At home, a wafer carriage is held by roller pairs that pinch the 4 mm treads of its side rails. Design the block for one pair; 300 a year, clean room.

Datum is a 3 mm dowel that stands 5 mm out of the edge of the support plate, seen from outside. The plate has an M4 thread 14 mm right and 0.5 mm below. From 5 mm left of the dowel on, its edge is cut back 11.5 mm, which makes room for the fixed roller. Both rollers, 11 mm across on M4 screws, lie 15 mm left: the fixed one level with the dowel, the sprung one 15 mm higher. The latter sits on a rocker, 9 mm wide and 41 mm long, its underside 10.5 mm above the dowel. The rocker pivots on a 5 x 10 mm shoulder screw with M3 thread, 2 mm left and 15 mm up. Off the rail, its nose may sink 0.5 mm. Its 6 mm spring stands 14 mm right, with its foot 5.5 mm up.

The fixed roller must be set to touch its tread, and bears 140 N of probe load. The tread passes 1.5 mm inside the plate's edge face; the carriage is 29.5 mm above the dowel.

The fixed roller has to meet a tread whose height varies with several parts, so the block itself is the adjustment. It swings on its dowel until the roller touches, and one M4 screw then locks it. The 4.5 mm hole gives that screw 0.25 mm either way, which is 0.25 x 15 / 14 = 0.27 mm at the roller. Under load the screw's grip must hold 140 x 15 / 14 = 150 N.

I mill it from 6061-T6 and nickel-plate it. The holes for roller, pivot, dowel and screw all run in from the inner side.

The body is 14 mm thick. Above the fixed roller it is cut back to a 4.9 mm wall, which stands 0.1 mm off the 9 mm rocker. The pivot's shoulder is sunk 0.8 mm into this wall. The ledge below lies 0.5 mm under the rocker and catches its nose.

At the other end a heel, 8.5 mm thick, takes the locking screw, and a pocket 1 mm deep in its top keeps the spring in place.

The model, in CadQuery:

```python
"""Left roller block.

Seen from outside, the origin is the lower left corner of the inner face, which lies on the plate's edge.
x points inward, y left and z up; the brief's datum, the dowel, is at y = -22, z = 5.
"""

import cadquery as cq

SUPPORT_Z = 195
RELIEF = 0.5
DOWEL_D = 3
DOWEL_L = 10
DOWEL_DEPTH = DOWEL_L / 2 + 0.5
OUTRIGGER_W = 14
OUTRIGGER_L = 41
OUTRIGGER_H = 26
HEEL_L, HEEL_W, HEEL_H = 10, 8.5, 11.5
HEEL_Y = HEEL_L / 2 - OUTRIGGER_L
OUTRIGGER_SCREW = (HEEL_Y, 4.5)
OUTRIGGER_DOWEL = (-22, 5)
ROLLER_BEARING = (4, 11, 4)
ROLLER_Y = -7
ROCKER_W, ROCKER_Z, ROCKER_PIVOT_Y = 9, 15.5, -20
PIVOT_D = 5
PIVOT_L = 10
ROCKER_FLOAT = 0.1
ROCKER_SPRING_Z = HEEL_H - 1
ROCKER_POCKET_D = 6.5
SIDE_RAIL_Z = 205.5
TREAD_T = 4
ROLLERS_Z = (SIDE_RAIL_Z - SUPPORT_Z - ROLLER_BEARING[1] / 2, SIDE_RAIL_Z - SUPPORT_Z + TREAD_T + ROLLER_BEARING[1] / 2)
PITCH = {2: 0.4, 2.5: 0.45, 3: 0.5, 4: 0.7, 5: 0.8, 6: 1, 8: 1.25}
CLEARANCE = {2: 2.2, 2.5: 2.9, 3: 3.4, 4: 4.5, 5: 5.5}


def drill(body, place, d, depth):
    """A hole at (y, z), drilled from the face at x = 0 into the block."""
    return body.copyWorkplane(cq.Workplane("YZ")).moveTo(*place).circle(d / 2).cutBlind(-depth)


def tap(body, place, size, depth, through=False):
    """Tapped holes; a blind one is drilled three pitches deeper."""
    body = drill(body, place, size, depth)
    if not through:
        body = drill(body, place, size - PITCH[size], depth + 3 * PITCH[size])
    return body


def dowel_hole(body, place, d=DOWEL_D):
    """Blind reamed holes; the drill goes deeper than the reamer."""
    body = drill(body, place, d, DOWEL_DEPTH)
    return drill(body, place, DOWEL_D - 0.2, DOWEL_DEPTH + 1)


def roller_block():
    """The block is swung on its dowel until the fixed roller bears under the tread, and is then screwed tight."""
    body = (
        cq.Workplane("XZ")
        .polyline([
            (0, 0),
            (-OUTRIGGER_W, 0),
            (-OUTRIGGER_W, OUTRIGGER_H),
            (-ROCKER_W - ROCKER_FLOAT, OUTRIGGER_H),
            (-ROCKER_W - ROCKER_FLOAT, ROCKER_Z - RELIEF),
            (0, ROCKER_Z - RELIEF),
        ])
        .close()
        .extrude(OUTRIGGER_L - HEEL_L)
    )
    # The heel takes the mounting screw and seats the rocker's spring
    heel = (
        cq.Workplane("XY", origin=(-HEEL_W, -OUTRIGGER_L, 0))
        .box(HEEL_W, HEEL_L, HEEL_H, centered=False)
    )
    body = body.union(heel)
    body = tap(body, (ROLLER_Y, ROLLERS_Z[0]), 4, 8)
    body = tap(body, (ROCKER_PIVOT_Y, ROLLERS_Z[1]), 3, OUTRIGGER_W, through=True)
    body = drill(body, (ROCKER_PIVOT_Y, ROLLERS_Z[1]), PIVOT_D, PIVOT_L - ROCKER_FLOAT)
    body = drill(body, OUTRIGGER_SCREW, CLEARANCE[4], HEEL_W)
    body = dowel_hole(body, OUTRIGGER_DOWEL)
    pocket = (
        cq.Workplane("XY", origin=(-ROCKER_W / 2, HEEL_Y, ROCKER_SPRING_Z))
        .circle(ROCKER_POCKET_D / 2)
        .extrude(OUTRIGGER_H)
    )
    return body.cut(pocket)


result = roller_block()
```
